We need a support for the moving end of the hose chain on the boom's nose.

Lengths run forward from the chain's rear end, widths to the left of the boom's centre plane.
- The nose's side plate has its outer face at 50 mm. At this height the plate ends about 60 mm forward, so there is none beside the chain's end.
- The chain lies from 63 to 129 mm left. Its end bracket is 50 mm long and takes two M6 screws, 25 mm forward, at 78 and 114 mm left.
- With the boom fully out, the chain starts to curl down 95 mm forward. Nothing may lie in its width from there on.

Load: 150 N from chain and hoses, jolts included. Wet and gritty. Quantity: 60 a year.

The awkward point is that the side plate ends before the chain's bracket begins, and a full-width shelf would have to stop at 95 mm, with only about 35 mm of side plate to weld to. The shelf therefore lies under the 50 mm bracket only, and a narrow leg reaches forward to the side plate.

The leg runs from 50 to 110 mm forward, which gives about 50 mm to weld. It is 10 mm wide: between the side plate and the chain's flank there are 13 mm, so 3 mm stay free as the curl passes.

All of it is one laser-cut piece of 10 mm S355 with two M6 threads right through. The weakest place is the 10 × 10 mm leg just behind the side plate. There 150 N × 35 mm bends it to 32 MPa, and 150 N × 41 mm twists it to 30 MPa, both far below yield.

CAD program (OpenSCAD, mm):

```openscad
// Chain shelf. Lies under the chain's end bracket only; its leg runs beside the chain along the cheek, the nose's side plate.
//
// x runs rearward from the boom's pivot: the chain's rear end is at x = -595, and forward is -x. Left of the centre plane is -y. The chain lies on the upper face, z = 10.

$fn = 96;

PLATE = 10;
CHAIN_Y = -96;
CHAIN_W = 66;
CHAIN_ENDS = [-900, -595];  // rear ends of the chain's lower and upper runs; the shelf carries the upper run's end
CHAIN_BRACKET = 50;  // length of an end bracket
CHAIN_EDGE = CHAIN_Y - CHAIN_W / 2;
CHAIN_SCREWS = [for (x = CHAIN_ENDS) x - CHAIN_BRACKET / 2];
CHAIN_HOLES = 18;
NOSE_Y = 40;
SIDES = [-1, 1];
eps = 0.01;

function unit(v) = v / norm(v);

// Points of the arc of radius r that rounds corner p between its neighbours a and b.
function fillet(a, p, b, r) =
    let (
        u = unit(a - p),
        v = unit(b - p),
        half = acos(u * v) / 2,
        middle = unit(u + v),
        centre = p + middle * r / sin(half),
        turn = -sign(cross(u, v)) * (180 - 2 * half),
        start = atan2(-middle.y, -middle.x) - turn / 2,
        steps = $fn / 4
    )
    [for (i = [0:steps]) centre + r * [cos(start + turn * i / steps), sin(start + turn * i / steps)]];

// A face inside corners given anticlockwise: [x, y, fillet radius], with radius 0 for a sharp corner.
module outline(corners) {
    n = len(corners);
    xy = [for (c = corners) [c.x, c.y]];
    polygon([
        for (k = [0:n - 1])
            each corners[k][2] > 0
                ? fillet(xy[(k + n - 1) % n], xy[k], xy[(k + 1) % n], corners[k][2])
                : [xy[k]]
    ]);
}

// A flat piece from z = 0 to t, with holes of diameter d at the given places.
module plate(t, d, places) {
    difference() {
        linear_extrude(t) children();
        for (p = places)
            translate([p.x, p.y, -eps]) cylinder(d = d, h = t + 2 * eps);
    }
}

front = CHAIN_ENDS[1] - CHAIN_BRACKET;
rear = CHAIN_ENDS[1];
cheek = -NOSE_Y - PLATE;

plate(PLATE, 6, [for (s = SIDES) [CHAIN_SCREWS[1], CHAIN_Y + s * CHAIN_HOLES]])
    outline([
        [front, CHAIN_EDGE, 10],
        [rear, CHAIN_EDGE, 10],
        [rear, cheek, 10],
        [front - 60, cheek, 0],
        [front - 60, cheek - PLATE, 4],
        [front, cheek - PLATE, 4]
    ]);
```
